- Closes a drone's tail round the battery bay and frames its door; 100 a year, outdoors.
- Datum: x aft from the aircraft's centre, z up from the arm axes.
- Lower shell, 1.3 thick, ends at x 110.
- Upper shell's rim at z 0, half-widths: 86 at x 110, 74 at 145, 59 at 175, 43 at 200, 24 at 245; M3 screws at x 160, z 6.
- Tail tube: 44 diameter on z 0.
- Bay: y ±75, z -114.5 to -26.5, ends at x 178. Its floor is open from x 126 to that end at y ±13, for the catch. Its air windows lie at x 118 to 156, z -101.5 to -39.5 in each side and at x 121 to 167, y 22 to 52 either way in the floor. The door's cams pass through slots in its sides.
- Door's inner face at x 182 with a 2 mm gasket. It turns to 180° on 3 mm pins at x 183, z -121, y ±45.
- Door cams sweep to y ±76.5 at x 171 to 173, z -62.
- The 5.3 kg pack must be caught at x 128 by a lug under it (z -112.7 to -110.4) and released by hand.
- Cooling air leaves here.

The hood has to turn a square bay into a curved rim and also carry hinges, louvres and a catch. Sintered PA12 makes all of that in one piece without a tool.

The floor is 1.8 thick and the sides 2.8, with 0.2 clear of the bay. A spigot reaches 6 into the lower shell for the bond. Two bosses take inserts for the upper shell's screws.

The catch is a tongue cut from the floor, 24 wide, 3 thick and 44 long to its root. Its barb overlaps the pack's lug by 1.9. Bending it that far strains the nylon by 3 x 3 x 1.9 / (2 x 44²) = 0.4%. A fin 10 below the floor is the finger grip.

The hinge lugs are 10 wide, and their tails stop the open door. Air leaves by three 38 x 5 slots in each side and six in the floor. Recesses in the sides clear the cams.

The part in FreeCAD (millimetres):

```python
"""Bay hood. Covers the bay behind the lower shell, frames the door and closes the tail under the stem."""

import math
import FreeCAD as App
import Part
from FreeCAD import Vector

GLUE = 0.1
INSERT_D = 4
HULL = [(-238, 7, 3, 4, 2.2, 2.2), (-235, 21, 9, 11, 2.2, 2.2), (-228, 36, 17, 22, 2.2, 2.3), (-216, 50, 25, 35, 2.2, 2.4),
        (-198, 63, 32, 49, 2.2, 2.5), (-173, 75, 39, 60, 2.2, 2.6), (-141, 86, 45, 66, 2.2, 2.7), (-105, 93, 50, 69, 2.2, 2.8),
        (-60, 98, 53, 70, 2.2, 2.9), (-15, 98, 53, 68, 2.2, 3), (30, 96, 49, 63, 2.1, 3), (70, 92, 43, 56, 2.1, 3),
        (110, 86, 36, 47, 2, 3), (145, 74, 30, 38, 2, 2.7), (175, 59, 26.5, 30, 2, 2.4), (200, 43, 24.6, 26, 2, 2.2),
        (222, 30, 24, 24, 2, 2), (245, 24, 24, 24, 2, 2)]
SHELL_WALL, SHELL_DRAFT = 1.3, 3
SHELL_END = 110
TUB_Z, TUB_HALF, TUB_FLARE = -116, 79, 5
LIP_WALL, LIP_ABOVE, LIP_GAP = 1.6, 11, 0.2
SHELL_SCREW_X, SHELL_SCREW_Z = (-150, 50, 160), 6
DECK_T = 1.5
STEM_D = 44
CLAMP_HEIGHT = 25
LOWER_DECK_Z = -CLAMP_HEIGHT - DECK_T
SHEET_T, SHEET_R = 1.2, 1.2
BAY_END = 178
BAY_HALF = 75
BAY_Z = TUB_Z + SHELL_WALL + 2 * GLUE
FLOOR_Z = BAY_Z + SHEET_T
GUIDE_T = 2.8
PACK_Z = FLOOR_Z + GLUE + GUIDE_T
CATCH_X = 128
CATCH_ROOT = 172
CATCH_WIDTH = 24
CATCH_T = 3
CATCH_FIN = 10
HOOD_HALF, HOOD_END, HOOD_TOP, HOOD_WALL, HOOD_GAP = 78, 180, -21, 1.8, 0.2
HOOD_Z = BAY_Z - HOOD_GAP - HOOD_WALL
LOUVRE_X, LOUVRE_Z, LOUVRE_WIDTH, LOUVRE_HEIGHT = (122, 133, 144), -88, 5, 38
FLOOR_VENT_X, FLOOR_VENT_Y, FLOOR_VENT_PITCH = 144, 37, 10
GASKET_T = 2
DOOR_X = HOOD_END + GASKET_T
DOOR_T = 4
DOOR_PIN_X, DOOR_PIN_Z, DOOR_PIN_D, KNUCKLE_R, KNUCKLE_Y, KNUCKLE_WIDTH = DOOR_X + 1, HOOD_Z - 4.5, 3, 3.5, 45, 10
KNOB_Y = 64
KNOB_Z = -62
CAM_X = 173
CAM_T = 2
CAM_REACH = 12.5
CAM_RIM = 9
FAR = 600


def clamped_spline(points, start, end):
    """The cubic spline that passes the points at 0, 1, 2... and has the given derivatives at its ends."""
    count = len(points)
    ways = [start] + [Vector(0, 0, 0)] * (count - 2) + [end]
    for _ in range(40):
        for i in range(1, count - 1):
            ways[i] = ((points[i + 1] - points[i - 1]) * 3 - ways[i - 1] - ways[i + 1]) * 0.25
    poles = [points[0], points[0] + start * (1 / 3)]
    for i in range(1, count - 1):
        poles.append(points[i] * 2 - points[i + 1] + (ways[i] * 2 + ways[i + 1]) * (1 / 3))
    poles += [points[-1] - end * (1 / 3), points[-1]]
    curve = Part.BSplineCurve()
    curve.buildFromPolesMultsKnots(poles, [4] + [1] * (count - 2) + [4], [float(i) for i in range(count)], False, 3)
    return curve.toShape()


def arch(x, half, height, fullness):
    """Half a section across X. Fullness 2 is an ellipse, 3 is full; the sides lean in by the draft."""
    k = 8 / 3 * (2 ** (-1 / fullness) - 0.5)
    lean = math.tan(math.radians(SHELL_DRAFT)) * abs(height) * k
    bezier = Part.BezierCurve()
    bezier.setPoles([Vector(x, half, 0), Vector(x, half - lean, k * height), Vector(x, k * half, height), Vector(x, 0, height)])
    guide = bezier.toShape()
    length = guide.Length
    side = [Vector(x, half, 0)]
    side += [guide.valueAt(guide.getParameterByLength(length * t / 3)) for t in (1, 2)]
    side.append(Vector(x, 0, height))
    points = side + [Vector(p.x, -p.y, p.z) for p in side[-2::-1]]
    ways = [Vector(0, -lean, way * k * height).normalize() * (length / 3) for way in (1, -1)]
    return Part.Wire([clamped_spline(points, *ways), Part.makeLine(points[-1], points[0])])


def inset(rows, wall):
    """The rows of the surface that lies one wall further in."""
    out = []
    for k, (x, *sizes, full_up, full_down) in enumerate(rows):
        a, b = rows[max(k - 1, 0)], rows[min(k + 1, len(rows) - 1)]
        slopes = [(b[i] - a[i]) / (b[0] - a[0]) for i in (1, 2, 3)]
        shift = wall * math.sin(math.atan(sum(slopes) / 3)) if abs(sum(slopes)) > 0.3 else 0
        out.append((x + shift, *(size - wall * math.hypot(1, s) + shift * s for size, s in zip(sizes, slopes)), full_up, full_down))
    return [row for row in out if min(row[1:4]) > 1]


def hull(side, wall=0):
    """What lies above (side 1) or below (side -1) the seam."""
    sections = [arch(x, half, up if side > 0 else -down, full_up if side > 0 else full_down)
                for x, half, up, down, full_up, full_down in inset(HULL, wall)]
    return Part.makeLoft(sections, True, False, False, 8)


def slab(x0=-FAR, x1=FAR, y0=-FAR, y1=FAR, z0=-FAR, z1=FAR):
    return Part.makeBox(x1 - x0, y1 - y0, z1 - z0, Vector(x0, y0, z0))


def rod(start, way, d, length):
    return Part.makeCylinder(d / 2, length, start, way)


def prism(points, way):
    return Part.Face(Part.makePolygon(points + points[:1])).extrude(way)


def trough(x0, x1, half, z0, z1, radius):
    """A block along X with its two lower edges rounded."""
    block = slab(x0, x1, -half, half, z0, z1)
    edges = [e for e in block.Edges if e.CenterOfMass.z < z0 + 0.01 and abs(e.CenterOfMass.y) > half - 0.01]
    return block.makeFillet(radius, edges)


def slot(centre, along, across, depth):
    """A louvre's slot, extruded by depth."""
    r = LOUVRE_WIDTH / 2
    a, b = along * (LOUVRE_HEIGHT / 2 - r), across * r
    p1, p2, p3, p4 = centre - a + b, centre + a + b, centre + a - b, centre - a - b
    edges = [Part.LineSegment(p1, p2), Part.Arc(p2, centre + a + along * r, p3),
             Part.LineSegment(p3, p4), Part.Arc(p4, centre - a - along * r, p1)]
    return Part.Face(Part.Wire([e.toShape() for e in edges])).extrude(depth)


def skin(wall, x0):
    """The end of the lower shell's body, from x0 on: the hull with the tub below it."""
    low, high = TUB_HALF - wall, TUB_HALF + TUB_FLARE - wall
    tub = prism([Vector(x0, -low, TUB_Z + wall), Vector(x0, low, TUB_Z + wall), Vector(x0, high, -10), Vector(x0, -high, -10)],
                Vector(SHELL_END - x0, 0, 0))
    return hull(-1, wall).common(slab(x0, SHELL_END)).fuse(tub)


def shell_screws(x):
    """Where the upper shell's screws enter, square to its surface."""
    body = hull(1)
    face = max(body.Faces, key=lambda f: f.Area)
    screws = []
    for side in (-1, 1):
        line = Part.makeLine(Vector(x, side * 200, SHELL_SCREW_Z), Vector(x, 0, SHELL_SCREW_Z))
        point = max((v.Point for v in line.common(body).Vertexes), key=lambda p: abs(p.y))
        screws.append((point, face.normalAt(*face.Surface.parameter(point))))
    return screws


def lip(region, screws):
    """A strip along the seam that the shells lap onto, with a boss and an insert for each screw."""
    outside = SHELL_WALL + LIP_GAP
    room = hull(1, outside).common(region.common(slab(z1=LIP_ABOVE)))
    strip = room.cut(hull(1, outside + LIP_WALL))
    for point, normal in screws:
        strip = strip.fuse(rod(point, -normal, 2 * INSERT_D, 9).common(room))
    for point, normal in screws:
        strip = strip.cut(rod(point, -normal, INSERT_D, 10))
    return strip


def shoulder(wall):
    """The hood's top, which rises from the square bay to the upper shell's rim."""
    rim = [(x, half - 2.5 * wall) for x, half, *_ in HULL if x >= SHELL_END]
    end = HOOD_END - wall
    foot = [(SHELL_END, HOOD_HALF - wall), (140, HOOD_HALF - wall), (end - 12, HOOD_HALF - wall), (end, HOOD_HALF - 12 - wall), (end + 2 - wall, 36), (end + 4 - 2 * wall, 8)]
    wires = []
    for z, points in ((HOOD_TOP, foot), (0, rim)):
        left = [Vector(x, y, z) for x, y in points]
        right = [Vector(x, -y, z) for x, y in points]
        left_curve, right_curve = Part.BSplineCurve(), Part.BSplineCurve()
        left_curve.interpolate(left)
        right_curve.interpolate(right)
        wires.append(Part.Wire([left_curve.toShape(), Part.makeLine(left[-1], right[-1]),
                                right_curve.toShape(), Part.makeLine(right[0], left[0])]))
    return Part.makeLoft(wires, True, True)


X, Y, Z = Vector(1, 0, 0), Vector(0, 1, 0), Vector(0, 0, 1)
tail, sleeve_r, inner = HULL[-1][0], HULL[-1][1], BAY_HALF + HOOD_GAP
hood = trough(SHELL_END, HOOD_END, HOOD_HALF, HOOD_Z, HOOD_TOP, 5)
hood = hood.fuse(shoulder(0))
hood = hood.fuse(rod(Vector(HOOD_END, 0, 0), X, 2 * sleeve_r - 0.4, tail - HOOD_END).common(slab(z1=0))).removeSplitter()
hood = hood.cut(shoulder(HOOD_WALL).common(slab(x1=tail - 20)))

# Spigot that is bonded into the lower shell's end
hood = hood.fuse(skin(SHELL_WALL + LIP_GAP, SHELL_END - 6).common(slab(z0=HOOD_Z + 12, z1=-0.5)))
hood = hood.fuse(lip(slab(SHELL_END + 2, 205), shell_screws(SHELL_SCREW_X[-1]))).removeSplitter()

# Room for the bay, the door's opening and the stem
hood = hood.cut(trough(SHELL_END - 8, BAY_END, inner, BAY_Z - HOOD_GAP, HOOD_TOP - 1.5 - HOOD_GAP, SHEET_R + SHEET_T))
hood = hood.cut(shoulder(HOOD_WALL).translated(Vector(0, 0, -2)).common(slab(x1=BAY_END, z1=HOOD_TOP + 0.1, y0=-inner + 2, y1=inner - 2)))
hood = hood.cut(slab(SHELL_END - 8, SHELL_END, -inner, inner, HOOD_TOP - 3))
hood = hood.cut(slab(BAY_END - 1, HOOD_END + 1, -BAY_HALF + SHEET_T, BAY_HALF - SHEET_T, FLOOR_Z, LOWER_DECK_Z - 2))
hood = hood.cut(rod(Vector(SHELL_END, 0, 0), X, STEM_D + 0.6, tail))

# Cooling slots, and a recess in each wall for the latch cams
for x in LOUVRE_X:
    hood = hood.cut(slot(Vector(x, -HOOD_HALF - 1, LOUVRE_Z), Z, X, Y * (2 * (HOOD_HALF + 1))))
for side in (-1, 1):  # those in the floor
    for step in (-1, 0, 1):
        y = side * FLOOR_VENT_Y + step * FLOOR_VENT_PITCH
        hood = hood.cut(slot(Vector(FLOOR_VENT_X, y, HOOD_Z), X, Y, Z * HOOD_WALL))
cam_x, cam_y = CAM_X - CAM_T / 2, KNOB_Y + CAM_REACH + 0.6
hood = hood.cut(slab(cam_x - CAM_T / 2 - 1, cam_x + CAM_T / 2 + 1, -cam_y, cam_y, KNOB_Z - CAM_RIM, KNOB_Z + CAM_RIM))

# A springy tongue in the floor catches the pack before it can tip out; drawing its fin aft lets the pack go
hood = hood.cut(slab(CATCH_X - 1, CATCH_ROOT, -CATCH_WIDTH / 2 - 1, CATCH_WIDTH / 2 + 1, z1=BAY_Z))
back, barb, fin = HOOD_Z + CATCH_T, PACK_Z - 0.4, HOOD_Z - CATCH_FIN
tongue = [(CATCH_X, fin), (CATCH_X + CATCH_T, fin), (CATCH_X + CATCH_T, HOOD_Z), (BAY_END, HOOD_Z), (BAY_END, back), (CATCH_X + 10, back),
          (CATCH_X + 2, barb), (CATCH_X, barb)]
hood = hood.fuse(prism([Vector(x, -CATCH_WIDTH / 2, z) for x, z in tongue], Y * CATCH_WIDTH))

# Hinge lugs; their tails stop the door when it hangs open
stop = DOOR_PIN_X - (DOOR_X + DOOR_T - DOOR_PIN_X)
lug = [(HOOD_END - 14, HOOD_Z + 0.5), (stop - 4, DOOR_PIN_Z - 9), (stop, DOOR_PIN_Z - 9), (stop, DOOR_PIN_Z), (HOOD_END, HOOD_Z + 0.5)]
for y in (-KNUCKLE_Y, KNUCKLE_Y):
    y0 = y - KNUCKLE_WIDTH / 2
    pin = Vector(DOOR_PIN_X, y0, DOOR_PIN_Z)
    knuckle = rod(pin, Y, 2 * KNUCKLE_R, KNUCKLE_WIDTH).fuse(prism([Vector(x, y0, z) for x, z in lug], Y * KNUCKLE_WIDTH))
    hood = hood.fuse(knuckle.cut(rod(pin, Y, DOOR_PIN_D, KNUCKLE_WIDTH)))

result = hood.removeSplitter()
Part.show(result)
```
